Two inductive switches tell a robot when its lifting plate nears the bottom and the top of a 60 mm stroke. They need a steel target on the plate: your part, 400 a year.

Datum: the underside of the 12 mm steel plate with the lift down, and its straight front edge. The switches are M12 with a 4 mm range. They look at that edge from the front, their faces 2 mm ahead of it, one above the other. The lower axis is 51 mm below the datum, the upper 5 mm above it. Each changes over when the target's lower edge is about 2 mm above its axis. From below, the plate offers two M4 threads, 17 and 33 mm behind the edge. With the lift down, 70 mm is free below the plate. There is no load but vibration.

One edge can serve both switches. It must stand level with the lower axis when the lift is down, so the flag hangs 51 mm below the plate. The lower switch then changes 2 mm before the bottom. At 58 mm of lift the same edge is 2 mm above the upper axis, so the top too is reported 2 mm early.

The outer face lies flush with the plate's edge and keeps the same 2 mm gap. With the lift down, the plate's own edge covers the upper switch.

The flag is S235, because an inductive switch sees steel best. It is cut and bent once from 3 mm sheet, stiff enough not to shake into the switches. A width of 20 mm covers the 12 mm faces with 4 mm to spare each side. Two 4.5 mm holes in the 41 mm upper leg take the screws, and zinc keeps off rust.

The model, in CadQuery:

```python
"""Lift flag. The origin lies on the floor midway along the robot, in the flag's own middle plane, with x forward and z up:
with the lift down, the plate's underside is at z = 272 and its front edge at x = 236."""

import cadquery as cq

PLATE_Z = (272, 284)
PLATE_OUTLINE = [(236, 45), (160, 178), (30, 196), (-30, 196), (-160, 178), (-210, 120)]
FLAG_BOTTOM = 221
FLAG_SCREW_X = (203, 219)
CLEAR = {3: 3.4, 4: 4.5, 5: 5.5, 6: 6.6, 8: 9, 10: 11}


def make_lift_flag():
    t, x = 3, PLATE_OUTLINE[0][0]
    back, top = FLAG_SCREW_X[0] - 8, PLATE_Z[0]
    section = [
        (back, top),
        (x, top),
        (x, FLAG_BOTTOM),
        (x - t, FLAG_BOTTOM),
        (x - t, top - t),
        (back, top - t),
    ]
    flag = cq.Workplane("XZ").polyline(section).close().extrude(10, both=True)

    # bent with an inside radius of its thickness
    flag = flag.edges("|Y").edges(cq.selectors.NearestToPointSelector((x, 0, top))).fillet(2 * t)
    flag = flag.edges("|Y").edges(cq.selectors.NearestToPointSelector((x - t, 0, top - t))).fillet(t)

    return (
        flag.faces(">Z")
        .workplane(origin=(0, 0, top))
        .pushPoints([(screw_x, 0) for screw_x in FLAG_SCREW_X])
        .hole(CLEAR[4], t)
    )


result = make_lift_flag()
```
